Where a model truck's floor meets the upright wall beside its open middle, two 1.5 mm sheets must be joined into one stiff edge. The floor sheet is 353 mm long and lies with its edge flush with the wall's inner face; the wall ends under it. Cross ties 15 mm wide lie on the floor at each end, and posts 332 mm apart carry it. A hand may press down with 50 N near this edge. Small electrical fittings are screwed to the wall 8.5 mm below the floor's top, at 0.9, 43.9 and 57.9 mm from mid-length, and those screws should pass through the joint. Twenty are needed a year, outdoors.

The joint needs a leg on each sheet and stiffness along its length, which is what stock angle gives. I take 15 x 15 x 1.5 mm in 6063-T6, sawn and drilled in a jig, then anodised.

One leg lies on the floor and the other hangs inside the wall. Kept from bending sideways by the floor sheet, but bearing the whole load over 332 mm, it would see 50 x 332 / 4 / 63 = 66 MPa at the screw hole near its middle, and the riveted sheets help it.

It is 322 mm long, so it fits between the cross ties with 0.5 mm to spare at each end. Four 3.1 mm rivet holes go through the floor leg and two through the wall leg. Three 3.4 mm holes for the fittings pass through the wall leg too, so their screws clamp angle and wall together.

CAD program (CadQuery, mm):

```python
"""Corner angle. X runs forward from mid-length, Y to the left from the truck's middle and Z up from the ground.

The floor's top lies at Z = 227.5 and the wall's inner face at Y = 63."""

import cadquery as cq

PAIR = 222  # between the two axles of a pair
AXLE_X = {1: 160 + PAIR, 2: 160, 3: -151, 4: -151 - PAIR}
CLEAR = {3: 3.4, 4: 4.5, 5: 5.5, 6: 6.6}
RIVET_HOLE = 3.1
BUSH_L = 11.2
STRUT_X = 55.1
EYE_D = 10
POST_T = 12
SHEET_T = 1.5
DECK_Z = 226
WALL_Y = 63
POST_X = {axle: AXLE_X[axle] + way * STRUT_X + BUSH_L - EYE_D / 2 - 0.1 + POST_T / 2 for axle, way in ((1, 1), (2, -1))}
FLOOR_X = (POST_X[1] + POST_X[2]) / 2
FLOOR_L = 353
STRIP_W = 15
ANGLE_L = FLOOR_L - 2 * STRIP_W - 1
DECK_TOP, ANGLE_Y, WALL_HOLE_Z = DECK_Z + SHEET_T, WALL_Y - SHEET_T, 219
CASE_X = 334
CASE_Z = 226
BOARD_HOLES = [(x, WALL_HOLE_Z - CASE_Z) for x in (-7, 7)]
BLOCK_X = 284
ANGLE_HOLES = [CASE_X + x - FLOOR_X for x, _ in BOARD_HOLES] + [BLOCK_X - FLOOR_X]

ANGLE_TOP = DECK_TOP + SHEET_T
ANGLE_RIVET_Y, WALL_RIVETS = ANGLE_Y + 9, (-140, 140)
DECK_RIVETS = (-152, -32, 32, 152)
FITTING_HOLES = [(x, RIVET_HOLE) for x in WALL_RIVETS] + [(x, CLEAR[3]) for x in ANGLE_HOLES]  # the truck's right side takes the same angle, turned round, and has no fittings: there the 3.4 mm holes stay empty


def angle_section(u, v, du, dv):
    """Stock angle 15 x 15 x 1.5 with its corner at (u, v) and its legs running along du and dv."""
    return [(u + du * a, v + dv * b) for a, b in ((0, 0), (STRIP_W, 0), (STRIP_W, SHEET_T), (SHEET_T, SHEET_T), (SHEET_T, STRIP_W), (0, STRIP_W))]


angle = (
    cq.Workplane("YZ")
    .polyline(angle_section(ANGLE_Y, ANGLE_TOP, 1, -1))
    .close()
    .extrude(ANGLE_L / 2, both=True)
)

for x, d in FITTING_HOLES:
    angle = angle.cut(
        cq.Workplane("XZ", origin=(x, ANGLE_Y, WALL_HOLE_Z)).circle(d / 2).extrude(-(SHEET_T + 1))
    )

angle = angle.cut(
    cq.Workplane("XY", origin=(0, ANGLE_RIVET_Y, ANGLE_TOP))
    .pushPoints([(x, 0) for x in DECK_RIVETS])
    .circle(RIVET_HOLE / 2)
    .extrude(-(SHEET_T + 1))
)

result = angle
```
